Each side of a robot's head has a whisker frame that tips ±15°, turned and carried at its rear by a short shaft; two are needed a year. Measured along the shaft from the mitre gears' crossing point, its own gear's 3 mm D bore runs from 3.1 to 7.4 mm, with the flat 1 mm from the centre. The printed frame follows from 7.4 to 23, with a matching D hole. A bearing of 3 x 8 x 3 mm in a fixed post starts at 23.4, and its inner ring is 4.6 mm across. A 3 mm disc magnet is bonded to the shaft's end, and its sensor expects the magnet's seat at 26.6. The peak torque is 0.18 N m, slow and in both directions, indoors.

Gear, frame, bearing and magnet line up on one axis, so one turned piece carries all four. Stainless 303 cuts well and hardly disturbs the magnet's field.

The shaft is 23.4 mm long and 3 mm across. A single milled flat, 1 mm from the centre, runs from the front end to the collar. It drives the gear and clocks the frame to it. The shaft is also bonded in the frame's plastic over 15.6 mm, where the peak torque puts only about 1 MPa on the bond.

A collar 4.2 mm across and 0.4 thick fills the gap between frame and bearing. It is smaller than the 4.6 mm inner ring, so it can't rub on the shield. The journal runs 0.2 mm past the bearing, which puts the magnet on its seat and clear of the ring. The shaft is turned in a collet.

CAD program (CadQuery, mm):

```python
"""Tilt shaft, along z toward its magnet. The mitre gears' crossing point lies at z = 68, not at the origin."""

import cadquery as cq

LEAD_IN = 0.3
MINI = dict(d=3, w=3, lip=0.6)
REAR_UPRIGHT = (82, 91)
HEAD_MITRE = dict(flat=1)
TILT_X = 68
PIVOT_GAP = 1
MAGNET_SEAT = MINI["w"] - 0.4

REAR_POST = REAR_UPRIGHT[1] + PIVOT_GAP
start = TILT_X + 3.2
collar = REAR_POST - MINI["lip"]
end = REAR_POST + MAGNET_SEAT
across = HEAD_MITRE["flat"]

shaft = (
    cq.Workplane("XY", origin=(0, 0, start))
    .circle(3 / 2)
    .extrude(REAR_UPRIGHT[1] - start)
    .faces(">Z")
    .workplane()
    .circle(4.2 / 2)
    .extrude(collar - REAR_UPRIGHT[1])
    .faces(">Z")
    .workplane()
    .circle(MINI["d"] / 2)
    .extrude(end - collar)
    .faces("<Z or >Z")
    .edges()
    .chamfer(LEAD_IN)
)

# The flat of a D shaft, toward +x.
flat = cq.Workplane("XY", origin=(across, 0, TILT_X)).box(
    5, 10, REAR_UPRIGHT[1] - TILT_X, centered=(False, True, False)
)

result = shaft.cut(flat)
```
